A toy gearbox slows a 9,600 rpm motor in three stages. One intermediate gear, used twice in each box, should serve both middle positions; 8,000 are needed a year.

- It turns on a fixed 2 mm steel pin, between bosses 7.8 mm apart.
- First position: driven by a 10-tooth nylon motor pinion, module 0.5, shift +0.35, at 11.5 mm centres. It drives the second copy at the same centres.
- Second position: it drives a 40-tooth nylon wheel, 4 mm wide, shift −0.35, at 12.5 mm centres.
- Each of its two stages reduces 3.6:1.
- Tooth force is up to 16 N on the last mesh with the motor stalled. Speed is up to 2,670 rpm.
- The box is closed and lightly greased.

Both positions share the 3.6:1 ratio and the 11.5 mm centres, so one mould covers them: a 36-tooth wheel on a 10-tooth pinion, module 0.5.

Ten teeth would be undercut at standard proportions. The pinion is therefore shifted by +0.35 and the wheel by −0.35, which keeps the centre distance. The pinion is 5 mm long, to span the 4 mm wheel with float to spare, and the wheel's face is 2.4 mm. Together they make 7.4 mm, leaving 0.4 mm of end float in the 7.8 mm gap.

At stall the pinion's teeth see about 16 / (4 × 0.5 × 0.3) = 27 MPa. Acetal carries that, and it runs on a steel pin with little friction. The bore is 2.12 mm, since small teeth need close centres. Where two copies mesh, acetal meets acetal, so that pair relies on the grease.

The wheel is recessed to a 1.5 mm web round a 4.8 mm hub. Both rings of teeth are formed in the same half of the mould, which keeps them concentric.

The part in build123d (millimetres):

```python
"""Compound gear."""

from math import acos, cos, degrees, pi, radians, sin, tan
from build123d import *

LEAD_IN = 0.3
BELOW = (Align.CENTER, Align.CENTER, Align.MAX)
SIDES = (-1, 1)  # the two flanks of a tooth, the clockwise one first
MODULE = 0.5
PINION_TEETH = 10
WHEEL_TEETH = 36
SHIFT = 0.35
CASE_DEPTH = 16.6
GEAR_PIN = 2
PIN_RUN = 0.12
WHEEL_FACE = 2.4
PINION_FACE = 5
GEAR_RIM, GEAR_WEB, GEAR_HUB = 2, 1.5, 4.8  # the rim is measured in from the pitch circle


def polar(r, angle, about=(0, 0)):
    return (about[0] + r * cos(radians(angle)), about[1] + r * sin(radians(angle)))


def level(z):
    return Plane.XY.offset(z)


def lead_in_hole(d, depth=None):
    """The tool for a hole that goes down from z = 0, with a lead-in at its mouth."""
    with BuildPart() as tool:
        Cylinder(d / 2, depth or CASE_DEPTH, align=BELOW)
        Cone(d / 2, d / 2 + LEAD_IN / 2, LEAD_IN, align=BELOW)
    return tool.part


def gear_outline(module, teeth, shift=0.0):
    """Involute teeth of 20 degrees, thinned for moulding, and topped where a shift would point them; one lies along +x."""
    pressure, pitch_r = radians(20), module * teeth / 2
    base, tip, root = pitch_r * cos(pressure), pitch_r + module * min(1 + shift, 1.3), pitch_r - module * (1.25 - shift)
    thickness = module * (pi / 2 + 2 * shift * tan(pressure) - 0.08)

    def half_angle(r):
        roll = acos(base / max(r, base))
        return degrees(thickness / 2 / pitch_r + tan(pressure) - pressure - tan(roll) + roll)

    start = base if base > root + 0.1 * module else root
    radii, step = (start, (start + tip) / 2, tip), 360 / teeth
    with BuildSketch() as outline:
        with BuildLine():
            for k in range(teeth):
                rising, falling = ([polar(r, k * step + way * half_angle(r)) for r in radii] for way in SIDES)
                ThreePointArc(*rising)
                Line(rising[-1], falling[-1])
                ThreePointArc(*falling[::-1])
                floor = [polar(root, k * step + half_angle(start)), polar(root, (k + 1) * step - half_angle(start))]
                Polyline(*([falling[0], *floor, polar(start, (k + 1) * step - half_angle(start))] if start > root else floor))
        make_face()
    return outline.sketch


pinion, wheel = gear_outline(MODULE, PINION_TEETH, SHIFT), gear_outline(MODULE, WHEEL_TEETH, -SHIFT)
with BuildPart() as part:
    extrude(pinion, amount=PINION_FACE)
    extrude(wheel.moved(Pos(Z=PINION_FACE)), amount=WHEEL_FACE)
    with BuildSketch(level(PINION_FACE + WHEEL_FACE)):
        Circle(MODULE * WHEEL_TEETH / 2 - GEAR_RIM)
        Circle(GEAR_HUB / 2, mode=Mode.SUBTRACT)
    extrude(amount=GEAR_WEB - WHEEL_FACE, mode=Mode.SUBTRACT)
    with Locations(Plane.XY.reverse()):
        add(lead_in_hole(GEAR_PIN + PIN_RUN), mode=Mode.SUBTRACT)

result = part.part
```
